When a robot arm's zero position is set, a hard, square reference is needed on its painted cast shoulder.

- Seat: a milled flat, 26 mm wide and at least 23 mm high, 55 mm in front of the shoulder's axis. Two M3 threads, 10 mm apart across the flat, run through the casting's 4 mm wall and take M3 x 8 cap screws with heads 5.5 mm wide and 3 mm high.
- The upper arm's waist swings past in front, at a radius of 65 mm about the shoulder's axis.
- The front face and the edges are the reference, so nothing may stand above them.
- It stays bare and must not rust under fingers. 100 a year.

Stainless steel 303 needs no coating that would blur an edge, and it mills well. The block is cut from flat bar in two set-ups and passivated.

It measures 22 x 18 x 6 mm, within the flat on every side. With 6 mm of thickness its outer corners lie √(61² + 9²) = 61.7 mm from the shoulder's axis, so the upper arm passes 3.3 mm away.

Each screw sits in a 6 mm counterbore, 3.3 mm deep. The 3 mm head ends 0.3 mm below the front face, and 2.7 mm of steel stays beneath it. A counterbore 3 mm deep would leave nothing for tolerance: cut 0.1 mm too shallow, it would lift the head above the reference. The screw runs right through the casting's wall, and so has 4 mm of thread in it. The four corners of its outline are rounded by 1 mm.

The screws alone do not place the edges: in 3.4 mm holes the block can shift 0.2 mm each way and turn 2.3°. So the fitter uses that play to true its edges to the shoulder's axis with a dial gauge before the screws are tightened, and does it again whenever the block has been off.

CAD program (build123d, mm):

```python
"""Origin block, lying on its back: z = 0 is the face on the shoulder's flat, and the front face is on top."""

from functools import cache
from typing import NamedTuple
from build123d import *

LEAD = 0.5
PITCH = {3: 0.5, 4: 0.7, 5: 0.8, 6: 1, 8: 1.25, 10: 1.5}
CLEAR = {3: 3.4, 4: 4.5, 5: 5.5, 6: 6.6, 8: 9, 10: 11}
DOWN = (Align.CENTER, Align.CENTER, Align.MAX)


def grid(xs, ys):
    return [(x, y) for y in ys for x in xs]


def both(size):
    return -size, size


class Holes(NamedTuple):
    """Holes that enter a face. kind: drill, tap, ream, or seat (bored, with a lead-in)."""
    face: Plane
    points: list
    d: float
    depth: float
    kind: str = "drill"
    blind: bool = False

    @property
    def places(self):
        return [self.face.location * Pos(x, y) for x, y in self.points]

    @property
    def drilled(self):
        return self.depth + (3 * PITCH[self.d] if self.blind and self.kind == "tap" else 0)


BLOCK_SIZE = (22, 18, 6)


def cut(*groups):
    """Makes each group of holes in the piece that is being built."""
    for holes in groups:
        with Locations(*holes.places):
            Cylinder(holes.d / 2, holes.depth, align=DOWN, mode=Mode.SUBTRACT)
            if holes.drilled > holes.depth:
                Cylinder((holes.d - PITCH[holes.d]) / 2, holes.drilled, align=DOWN, mode=Mode.SUBTRACT)
            if holes.kind == "seat":
                Cone(holes.d / 2, holes.d / 2 + LEAD, LEAD, align=DOWN, mode=Mode.SUBTRACT)


BLOCK_TOP = Plane.XY.offset(BLOCK_SIZE[2])
# The heads end 0.3 mm under the front face. The play in the holes lets the edges be trued before the screws are tightened
BLOCK_HOLES = (Holes(BLOCK_TOP, grid(both(5), (0,)), CLEAR[3], BLOCK_SIZE[2]), Holes(BLOCK_TOP, grid(both(5), (0,)), 6, 3.3))


def block_outline():
    with BuildSketch() as outline:
        RectangleRounded(*BLOCK_SIZE[:2], 1)
    return outline.sketch


@cache
def make_origin_block():
    with BuildPart() as block:
        extrude(block_outline(), BLOCK_SIZE[2])
        cut(*BLOCK_HOLES)
    return block.part


result = make_origin_block()
```
